In a snap-action switch, a cam plate carries one pin that does two jobs: a spring's guide rod turns on it, and its far end pushes a crank. 3,000 switches are built a year, with one pin each.

Distances run from the cam plate's rear face:

- The cam plate is 3 mm thick, with a boss 23 across round the pin. The pin must be fixed for good.
- The guide rod's eye is 3 thick and 22 across, lies next to the plate, must turn freely and must not wander along the pin. Both holes are bored to suit.
- The crank's 3 mm web lies 18 to 26 away as it swings. The pin crosses a window in it, 25 wide and 40 high, moving 9 sideways, and needs at least 26 of free travel in height.
- Nothing may reach beyond 30.
- If the switch jams, the crank pushes back with 415 N.

The pin is a cantilever, loaded up to 25 mm from the plate. It is turned from S355 because it is plug welded into the cam, and free-cutting steel welds badly.

The body is 12 mm across. That leaves 40 - 12 = 28 mm of free travel in the window, and 4 mm in all to spare sideways. It is 28.5 mm long, so the full diameter still backs the web at the end of its swing, ahead of the 1 mm chamfer.

A 10 mm tail fills the plate's thickness, and the step sets the depth for welding. That tail is the weakest section: 415 × 25/98 = 106 MPa.

A groove 3.5 mm from the plate takes a standard E-clip and leaves the guide rod 0.5 mm of play. Zinc plating follows the welding.

CAD program (CadQuery, mm):

```python
"""Drive pin."""

import cadquery as cq

SHEET = 1.5
PLATE = 2
LEVER = 3
WALL = SHEET + PLATE  # the handle wall with the mechanism plate behind it
PLAY = 0.25  # running room beside a lever
CAM_GAP = 6
FRONT_CAM_Y = WALL + LEVER  # each plate is placed by its rear face
REAR_CAM_Y = FRONT_CAM_Y + CAM_GAP + LEVER
DRIVE_D, DRIVE_TAIL, DRIVE_Y = 12, 10, 44  # the drive pin carries the guide rod and reaches through the crank


def make_ring(bore, outside, length):
    return cq.Workplane("XY").circle(outside / 2).circle(bore / 2).extrude(length)


pin = (
    cq.Workplane("XY")
    .circle(DRIVE_D / 2)
    .extrude(DRIVE_Y - REAR_CAM_Y)
    .faces(">Z")
    .edges()
    .chamfer(1)
    .faces("<Z")
    .workplane()
    .circle(DRIVE_TAIL / 2)
    .extrude(LEVER)
    .cut(make_ring(10, DRIVE_D, 1.25).translate((0, 0, LEVER + 2 * PLAY)))  # DIN 6799 10
)

result = pin
```
